This box holds the six plate groups and the acid of a 12 V standby battery, and stands on a rack shelf. Coordinates in mm: x and y from its centre, z from its underside.

- Four boxes share 450 mm between rack posts.
- Lid: the skirt lands at z 254.5, 110×551 outside and 106.4×547.4 inside; the rim meets its ceiling at z 265. Lips of 47.5×178.7, 5 deep, enter the cells at x ±25.15, y 0 and ±181.53.
- Plate groups: 44.2 wide at the foot, widening upward by 0.5° a side; mats 175 long.
- Groups are welded together through 10 mm holes at z 253.5, at (±25.15, ±90.77) and (0, 254.53). Their feet stand 249.5 below these axes.
- Loads: 20 kPa of gas, and the push of squeezed mats on the long sides.
- Sulphuric acid, -10 to 35 °C.
- 50,000 a year.

The box must seal six cells from each other and hold its long sides against gas and mats. ABS resists the acid, and at this volume one injection moulding on six cores is justified. The cores' 0.5° draft matches the groups' flanks.

The long sides carry most load, so they are 5.6 mm thick over their ribs and 5.0 mm between them; floor and ends are about 4 mm. Partitions are 1.6 mm at the rim and, through the draft, 6.2 mm at the floor. Grooves in the cell corners thin the cross walls to 2.7 mm where they meet the long walls, so that no thick lump forms there.

The rim is set in by 2.4 mm, which leaves 0.6 mm for epoxy inside the lid's skirt, and its edge is chamfered to find the groove. All five weld holes are punched after moulding, with the punch let down into one cell and its die into the next; the partitions are only 1.8 mm thick there.

The sides will still bulge, and that is to be measured under load.

The model, in CadQuery:

```python
"""Container."""

from math import radians, tan
import cadquery as cq

LENGTH, WIDTH, CORNER_R = 551, 110, 4
SEAM_Z, BAND_Z, BAND_STEP = 254.5, 42.5, 0.3
FOOT_H, FOOT_INSET, FOOT_R = 4, 1.2, 2.5
DRAFT = 0.5
SLOPE = tan(radians(DRAFT))
FIELD_Y, FIELD_LOW, FIELD_HIGH, FIELD_DEPTH = 265, 45.5, 249, 0.6
RIBS, RIB_Z, RIB_PITCH, RIB_W, RIB_R = 24, 51, 8, 4, 1.5
PANEL_Y, PANEL_GAP, PANEL_MARGIN = 109, 9, 3.5
TEETH, TOOTH_PITCH, TOOTH_W, TOOTH_H = 43, 12, 2, 10
DASH_OFFSET, DASH_W, DASH_R, TOP_DASH_H = 3, 2, 0.7, 8
WALL, SIDE_WALL = 4, 5.5  # floor and ends; the long sides over their ribs, which bear the gas and the squeeze of the mats
PARTITION, CELL_R, FLOOR_R, RIM_Z = 1.6, 1, 0.8, 265  # at the rim; the partitions thicken downward
PITCH_X, PITCH_Y = (WIDTH - 2 * SIDE_WALL + PARTITION) / 2, (LENGTH - 2 * WALL + PARTITION) / 3
CELL_W, CELL_L = PITCH_X - PARTITION, PITCH_Y - PARTITION
ROOT_T, ROOT_W, ROOT_STEP = 2.7, 1.8, 0.1  # the cross walls stay this thin where they meet the long walls, so that no lump forms
WELD_D, WELD_Z = 10, 253.5  # holes for the welds between cells
SKIRT = 1.8
GLUE_GAP = 0.6
TONGUE_LEAD = 0.6
LUG_Y = 73
SIDES = (-1, 1)
CROSSINGS = [(0, end * PITCH_Y / 2) for end in SIDES]
WELDS = [((side * PITCH_X / 2, y, WELD_Z), (0, 1, 0)) for side in SIDES for _, y in CROSSINGS]
WELDS += [((0, PITCH_Y + LUG_Y, WELD_Z), (1, 0, 0))]
CELLS = [(side * PITCH_X / 2, k * PITCH_Y) for side in SIDES for k in (-1, 0, 1)]


def above(z):
    return cq.Plane(origin=(0, 0, z), xDir=(1, 0, 0), normal=(0, 0, 1))


def below(z):
    return cq.Plane(origin=(0, 0, z), xDir=(1, 0, 0), normal=(0, 0, -1))


def outward(side, x, lean=0):
    """A plane that faces the left or right side, with its y upward."""
    return cq.Plane(origin=(side * x, 0, 0), xDir=(0, side, 0), normal=(side, 0, tan(radians(lean))))


def drafted(size, drop):
    """What a size across the container or a cell comes to so far further down."""
    return size - 2 * drop * SLOPE


def block(plane, width, length, height, radius):
    """A block that stands on the plane and narrows by its draft."""
    return (
        cq.Workplane(plane)
        .rect(width, length)
        .extrude(height, taper=DRAFT)
        .edges("not (<Z or >Z)")
        .fillet(radius)
    )


def bars(points, width, height, radius):
    """Rounded bars, as thick as the relief."""
    return (
        cq.Workplane("XY")
        .pushPoints(points)
        .rect(width, height)
        .extrude(2 * FIELD_DEPTH)
        .edges("|Z")
        .fillet(radius)
    )


def side_relief():
    """The sunk field of a long side, less its ribs, and the row of dashes at each end."""
    def edge(z):
        return FIELD_Y - (FIELD_HIGH - z) * SLOPE
    levels = range(RIB_Z, RIB_Z + RIBS * RIB_PITCH, RIB_PITCH)
    start = PANEL_Y + PANEL_GAP
    relief = (
        cq.Workplane("XY")
        .polyline([
            (-edge(FIELD_LOW), FIELD_LOW),
            (edge(FIELD_LOW), FIELD_LOW),
            (FIELD_Y, FIELD_HIGH),
            (-FIELD_Y, FIELD_HIGH),
        ])
        .close()
        .extrude(2 * FIELD_DEPTH)
    )
    for z in levels:
        length = edge(z) - PANEL_MARGIN - start
        relief = relief.cut(bars([(side * (start + length / 2), z) for side in SIDES], length, RIB_W, RIB_R))
    teeth = [((i - (TEETH - 1) / 2) * TOOTH_PITCH, FIELD_HIGH) for i in range(TEETH)]
    dashes = [(side * (edge(z) + DASH_OFFSET), z) for z in levels for side in SIDES]
    top_dashes = [(side * (FIELD_Y + DASH_OFFSET), FIELD_HIGH - TOP_DASH_H / 2) for side in SIDES]
    return (
        relief
        .cut(bars([(0, z) for z in levels], 2 * PANEL_Y, RIB_W, RIB_R))
        .cut(bars(teeth, TOOTH_W, 2 * TOOTH_H, DASH_R))
        .union(bars(dashes, DASH_W, RIB_W, DASH_R))
        .union(bars(top_dashes, DASH_W, TOP_DASH_H, DASH_R))
    )


def root_grooves():
    """Run up a cross wall in a cell's corners, and fade out where that wall has thinned to its root"""
    top = RIM_Z - (ROOT_T - PARTITION) / 2 / SLOPE + WALL
    low, high = (drafted(CELL_W, RIM_Z - z) / 2 - ROOT_STEP for z in (WALL, top))
    return (
        cq.Workplane("XZ", origin=(0, WALL / 2, 0))
        .polyline([(low - ROOT_W, WALL), (low, WALL), (high, top), (low - ROOT_W, top)])
        .close()
        .extrude(WALL)
        .edges("not (<Z or >Z)")
        .fillet(FLOOR_R)
        .mirror("YZ", (0, 0, 0), union=True)
    )


punched = True

band_w, band_l = drafted(WIDTH, SEAM_Z - BAND_Z) - 2 * BAND_STEP, drafted(LENGTH, SEAM_Z - BAND_Z)
foot_w, foot_l = (drafted(size, BAND_Z - FOOT_H) - 2 * FOOT_INSET for size in (band_w, band_l))
inset = SKIRT + GLUE_GAP

cell = block(below(RIM_Z), CELL_W, CELL_L, RIM_Z - WALL, CELL_R).faces("<Z").edges().fillet(FLOOR_R)
cells = cq.Workplane("XY").pushPoints(CELLS).eachpoint(lambda loc: cell.val().moved(loc))

grooves = root_grooves()
roots = [(side * PITCH_X / 2, y + end * (ROOT_T + WALL) / 2) for _, y in CROSSINGS for side in SIDES for end in SIDES]
root_cuts = cq.Workplane("XY").pushPoints(roots).eachpoint(lambda loc: grooves.val().moved(loc))

relief = side_relief()

tongue = (
    block(above(SEAM_Z), WIDTH - 2 * inset, LENGTH - 2 * inset, RIM_Z - SEAM_Z, CORNER_R - inset)
    .faces(">Z")
    .edges()
    .chamfer(TONGUE_LEAD)
)
container = (
    block(below(FOOT_H), foot_w, foot_l, FOOT_H, CORNER_R)
    .faces("<Z")
    .edges()
    .fillet(FOOT_R)
    .union(block(below(BAND_Z), band_w, band_l, BAND_Z - FOOT_H, CORNER_R))
    .union(block(below(SEAM_Z), WIDTH, LENGTH, SEAM_Z - BAND_Z, CORNER_R))
    .union(tongue)
    .cut(cells)
    .cut(root_cuts)
)
if punched:
    for at, way in WELDS:
        container = container.cut(cq.Workplane(cq.Plane(origin=at, normal=way)).cylinder(WELD_D, WELD_D / 2))
for side in SIDES:  # right side alike
    plane = outward(side, drafted(WIDTH, SEAM_Z) / 2 - FIELD_DEPTH, -DRAFT)
    container = container.cut(cq.Workplane(obj=relief.val().moved(plane.location)))

result = container
```
